A sorting grab hangs from a 3 t excavator's wedge coupler by two upright plates on its round head. Design one plate. Sizes run from the point on the head's top face level with the turning axis.

- The coupler's bar drops in from above and slides back into a 40 mm throat, centred 110 mm behind and 152 mm up.
- A wedge lug, 25 mm thick, backs onto the outer face from 130 to 155 mm in front, 60 to 116 mm up.
- A cross web meets the inner face 122 to 132 mm behind, up to 78 mm high.
- Two M12 × 35 cap screws stand under the plate, 26 mm in front and behind; they must go in with the plate in place.
- Two guarded hoses, 19 mm thick, pass through about 6 and 70 mm behind, 48 to 57 mm up.
- A sideways push of 15 kN on the grab loads a plate with 43 kN at its foot and 54 kN at the bar.
- Outdoors, in mud; 300 a year.

The plate has to hook, carry and let things through, all in one plane, so it is a flat profile: S355, 25 mm, laser cut and welded to the head.

Under the bar, 54 kN on 40 × 25 mm is 54 MPa. At the foot, two legs of 92 mm each stand on the head; 43 kN over 184 × 25 mm averages 9 MPa, and as the bar pulls 110 mm behind the middle, the rear edge sees 26 MPa. The 15 kN push, 152 mm up on one plate, bends the legs sideways with another 119 MPa. Together that is 145 MPa, against a yield of 345 MPa.

The throat is a hollow of 20 mm radius under an overhanging horn, open towards the front. The front end rises to 116 mm, so the wedge lug has plate behind its full height.

Behind the throat the horn is 70 mm wide. At 31 mm, 54 kN would pull 36 mm off the middle of that width: about 550 MPa, far past yield. So the round of 40 mm radius at the horn's back is centred 162 mm behind the axis. The pull is then 55 mm off the middle, and the stress is 180 MPa behind the throat, 210 MPa above it, where the horn thins, and about 300 MPa at the inside of the curve. The horn reaches 202 mm behind the axis. Before any plate is cut, measure that the coupler leaves this room.

An arch 80 mm wide and 77 mm high clears both screws, which are 47 mm long with their heads, and a key. It runs into a slot of 112 × 46 mm for the hoses. One joined opening avoids a thin strip between the two. About 30 mm of plate remains above it at the narrowest place.

The part in FreeCAD (millimetres):

```python
"""Hook plate. x runs to the back from the turning axis, y upward with the head's top face at 570, z through the thickness."""

import FreeCAD as App
import Part
from FreeCAD import Vector
from math import asin, atan2, cos, degrees, hypot, radians, sin


def polar(radius, angle):
    return Vector(radius * cos(radians(angle)), radius * sin(radians(angle)), 0)


BASE_Z = 555
BASE_T = 15
BASE_TOP = BASE_Z + BASE_T
HOOK_T = 25
HOOK_OUTLINE = [(-132, BASE_TOP, 0), (132, BASE_TOP, 0), (162, 734, 40), (98, 756, 10), (110, 722, -20), (62, 718, -22),  # the round of 40 leaves the horn 70 wide behind the throat
                (22, 724, 15), (-32, 712, -36), (-42, 660, 12), (-80, 668, -22), (-108, 681, 5), (-153, 681, 5), (-148, 632, 10)]
HOOK_WINDOW, HOOK_ARCH = (32, 624, 112, 46), 80  # the arch leaves room for two head screws and their key


def outline(circles):
    """Tangents and arcs, anticlockwise round circles (x, y, radius); radius 0 is a corner, a negative one a hollow."""
    following = circles[1:] + circles[:1]
    tangents = []
    for (x0, y0, r0), (x1, y1, r1) in zip(circles, following):
        heading = degrees(atan2(y1 - y0, x1 - x0) - asin((r1 - r0) / hypot(x1 - x0, y1 - y0)))
        tangents.append((Vector(x0, y0, 0) + polar(r0, heading - 90), Vector(x1, y1, 0) + polar(r1, heading - 90), heading))
    edges = []
    for (start, end, heading), (onward, _, next_heading), (x, y, r) in zip(tangents, tangents[1:] + tangents[:1], following):
        edges.append(Part.LineSegment(start, end).toShape())
        if (onward - end).Length > 1e-6:
            turn = (next_heading - heading) % 360
            if r < 0:
                turn -= 360  # hollows run clockwise
            middle = Vector(x, y, 0) + polar(r, heading + turn / 2 - 90)
            edges.append(Part.Arc(end, middle, onward).toShape())
    return Part.Face(Part.Wire(edges))


y, z, length, height = HOOK_WINDOW
piece = outline(HOOK_OUTLINE).extrude(Vector(0, 0, HOOK_T))

# window and arch in one profile, open through the bottom edge
radius = height / 2
side = HOOK_ARCH / 2
arch_centre = Vector(-side + radius, z, 0)
slot_centre = Vector(y + length / 2 - radius, z, 0)
p1 = Vector(-side, BASE_Z, 0)
p2 = arch_centre + Vector(-radius, 0, 0)
p3 = arch_centre + Vector(0, radius, 0)
p4 = slot_centre + Vector(0, radius, 0)
p5 = slot_centre + Vector(0, -radius, 0)
p6 = Vector(side, z - radius, 0)
p7 = Vector(side, BASE_Z, 0)
window = Part.Wire([
    Part.LineSegment(p1, p2).toShape(),
    Part.Arc(p2, arch_centre + polar(radius, 135), p3).toShape(),
    Part.LineSegment(p3, p4).toShape(),
    Part.Arc(p4, slot_centre + Vector(radius, 0, 0), p5).toShape(),
    Part.LineSegment(p5, p6).toShape(),
    Part.LineSegment(p6, p7).toShape(),
    Part.LineSegment(p7, p1).toShape(),
])
piece = piece.cut(Part.Face(window).extrude(Vector(0, 0, HOOK_T)))

result = piece
Part.show(result)
```
